Cover for the cooling fan on the free end of a vacuum pump. The fan draws room air in from the end and blows it along the pump's fins. People work beside it.

Datum: inner face of the pump's end plate, counting along the shaft toward the fan.
- Seat: a guard ring, Ø229.2, from 9 to 26. Behind it are three radial M5 threads at 16, at 25°, 145° and 265° round the shaft.
- Fan: Ø204, 1,440 rpm, blades from 48 to 74. The shaft's tip is at 83.
- An oil pipe crosses in front of the open end and reaches 2 past the datum.
- Room: radius 125 round the shaft, because the exhaust cover stands beside it; length to 170.
- It comes off with hand tools when the vanes are changed.
- Yearly need: 3,000. Surroundings 12 to 40 °C.

One drawn cup can guard the fan's rim and end together, and comes away whole after three screws. The blank for a cup about 226 wide and 94 deep is √(226² + 4 × 226 × 94) = 369 across. That is a draw ratio of 1.6, which soft DC01 takes in one draw; a second stroke sharpens the shape. The sheet is 1 mm, powder coated.

- **Rim:** Ø230 inside, so it slides over the guard ring with 0.4 all round. It starts at 4, which leaves 2 to the oil pipe.
- **Body:** steps in at the ring's rounded end and tapers. At its closest it passes the blade tips by nearly 8.
- **End:** the inner face lies at 97, 14 beyond the shaft's tip and 23 beyond the blades.
- **Grille:** two rings of radial slots, 20 and 40, all 6 wide to stop a finger. Two rings keep the narrowest webs at 3.7; 40 slots running right in would merge near the centre, and 20 alone would waste the outside. Together they open about 10,600 mm².

CAD program (build123d, mm):

```python
"""Pump cowl. Drawn steel; the origin is the middle of its rim, 4 past the end plate's inner face. x points back toward the pump, so the cup lies on its minus side."""

from math import cos, radians, sin, tan
from build123d import *

COWL_L = 94
COWL_R = 116
COWL_T = 1
COWL_ROWS = [(0, COWL_R), (19, COWL_R), (25, 113), (83, 110), (86, 103), (COWL_L, 101), (COWL_L, 0)]  # depth, radius
COWL_BENDS = (5, 5, 4, 3, 4)
COWL_SCREW_AT, COWL_HOLE, COWL_ANGLES = 12, 6, (25, 145, 265)
GRILLE, GRILLE_W = [(20, 28, 54), (40, 59, 92)], 6  # slots, from and to radius
ADD, CUT = Mode.ADD, Mode.SUBTRACT
STANDING = (Align.CENTER, Align.CENTER, Align.MIN)


def polar(r, angle):
    return r * cos(radians(angle)), r * sin(radians(angle))


def around(x, r, angle):
    """A point at a radius and an angle about the x axis."""
    return Vector(x, *polar(r, angle))


def facing(at, way, x=None):
    """The place whose z points along way."""
    return Plane(origin=at, x_dir=x, z_dir=way).location


def boss(places, way, d, length, draft=0, mode=ADD):
    """Round bosses; with draft, d holds at the top."""
    with Locations(*[facing(p, way) for p in places]):
        if draft:
            Cone(d / 2 + length * tan(radians(draft)), d / 2, length, align=STANDING, mode=mode)
        else:
            Cylinder(d / 2, length, align=STANDING, mode=mode)


def drill(places, way, d, depth):
    boss(places, way, d, depth, mode=CUT)


def shell_section(rows, r, wall):
    """A sheet's section along (length, radius) rows that end on the axis; the wall lies inside."""
    with BuildSketch(mode=Mode.PRIVATE) as whole:
        beyond = rows[0][0] - (rows[-1][0] - rows[0][0]) / 2
        side = [(beyond, rows[0][1]), *rows[1:-1]]
        Polygon(*side, *[(x, -y) for x, y in reversed(side)], align=None)
        for corner, radius in zip(rows[1:-1], r):
            fillet(whole.vertices().sort_by_distance((*corner, 0))[0], radius)
        offset(amount=-wall, mode=CUT)
        with Locations(((rows[0][0] + rows[-1][0]) / 2, rows[0][1])):
            Rectangle(abs(rows[-1][0] - rows[0][0]), 2 * rows[0][1], mode=Mode.INTERSECT)
    return whole.sketch


with BuildPart() as cowl:
    revolve(shell_section([(-depth, r) for depth, r in COWL_ROWS], COWL_BENDS, COWL_T), Axis.X)
    with BuildSketch(Plane.YZ.offset(-COWL_L)):
        for count, inner, outer in GRILLE:
            with PolarLocations((inner + outer) / 2, count):
                SlotOverall(outer - inner, GRILLE_W)
    extrude(amount=COWL_T, mode=CUT)
    for a in COWL_ANGLES:
        drill([around(-COWL_SCREW_AT, COWL_R + 1, a)], around(0, -1, a), COWL_HOLE, 4)

result = cowl.part
```
